Design the side wall of a drone's battery box. Datum: the wall's middle.

It fits between floor and lid, 178.5 apart, and between front wall and door, 313.5 apart: the door hangs 0.5 clear of the corner posts. In each corner a 10 mm square post stands behind it, with M3 threads at ±151.5 along and ±62 up. A foam pad, 20 high, is glued inside at mid-height, from 103 to 144 toward the front; it steadies a 17 kg battery. Expect up to 170 N sideways through pad and battery.

The battery is sealed but warms up in use and needs air. Every gram counts. The same wall should serve left and right, and we need 200 a year. Rain, -10 to +40 °C.

Air and low mass both ask for openings, and a laser cuts them at little extra cost in a flat sheet. The wall is 1.5 mm 6061-T6, anodised after cutting. It needs no bends, since the corner posts stiffen its ends.

It measures 312.4 × 177.9, so that 0.3 remains all round, save at the door, where it is 0.8. Four 3.4 holes meet the posts' threads.

Twenty openings, most of them slots slanting at 45°, leave diagonal struts between them, which brace the sheet like a truss. They stop 6.5 short of the posts, so the screwed margins stay whole. A band 16 high remains along the middle. The foam pad is glued there, and overhangs it by 2 above and below.

The pattern is mirrored in both directions. One drawing therefore fits left and right, and either end may face the front.

The part in CadQuery (millimetres):

```python
"""Box side."""

import cadquery as cq

CLEAR = {2.5: 2.9, 3: 3.4, 4: 4.5, 5: 5.5, 6: 6.6, 8: 8.4}  # clearance holes
BOX_W = 316
BOX_H = 182
BOX_FLOOR_T = 2
PANEL_T = 1.5
CORNER_W = 10
WALL_H, CORNER_AT = BOX_H - BOX_FLOOR_T - PANEL_T, BOX_W / 2 - PANEL_T - CORNER_W / 2
SEAM = 0.3  # round each wall
SIDE_SCREW_Z = 62
SIDE_SLOT_X, SIDE_SLOT_W, SIDE_SLOT_ROW = (41, 83, 125), 13, (8, 64)


def rounded(corners, radius):
    """A prism through the panel from (x, y) corners, all with one radius."""
    return cq.Workplane("XY").polyline(corners).close().extrude(PANEL_T).edges("|Z").fillet(radius)


def slant(x, width, row, lean):
    """A slot at 45 degrees between two heights, from x at the first."""
    shift = lean * (row[1] - row[0])
    return rounded([(x - width / 2, row[0]), (x + width / 2, row[0]), (x + shift + width / 2, row[1]), (x + shift - width / 2, row[1])], 1)


low, high = SIDE_SLOT_ROW
slots = rounded([(140, high), (108, high), (140, high - 32)], 1.5)
slots = slots.union(rounded([(7, low), (20, low), (7, low + 13)], 1))
for x in SIDE_SLOT_X:
    slots = slots.union(slant(x, SIDE_SLOT_W, (low, min(high, low + x - SIDE_SLOT_W)), -1))
slots = slots.mirror("XZ", union=True).mirror("YZ", union=True)

result = (
    cq.Workplane("XY")
    .box(BOX_W - 2 * (PANEL_T + SEAM), WALL_H - 2 * SEAM, PANEL_T, centered=(True, True, False))
    .edges("|Z")
    .fillet(1)
    .faces(">Z")
    .workplane(origin=(0, 0, PANEL_T))
    .rarray(2 * CORNER_AT, 2 * SIDE_SCREW_Z, 2, 2)
    .hole(CLEAR[3])
    .cut(slots)
)
```
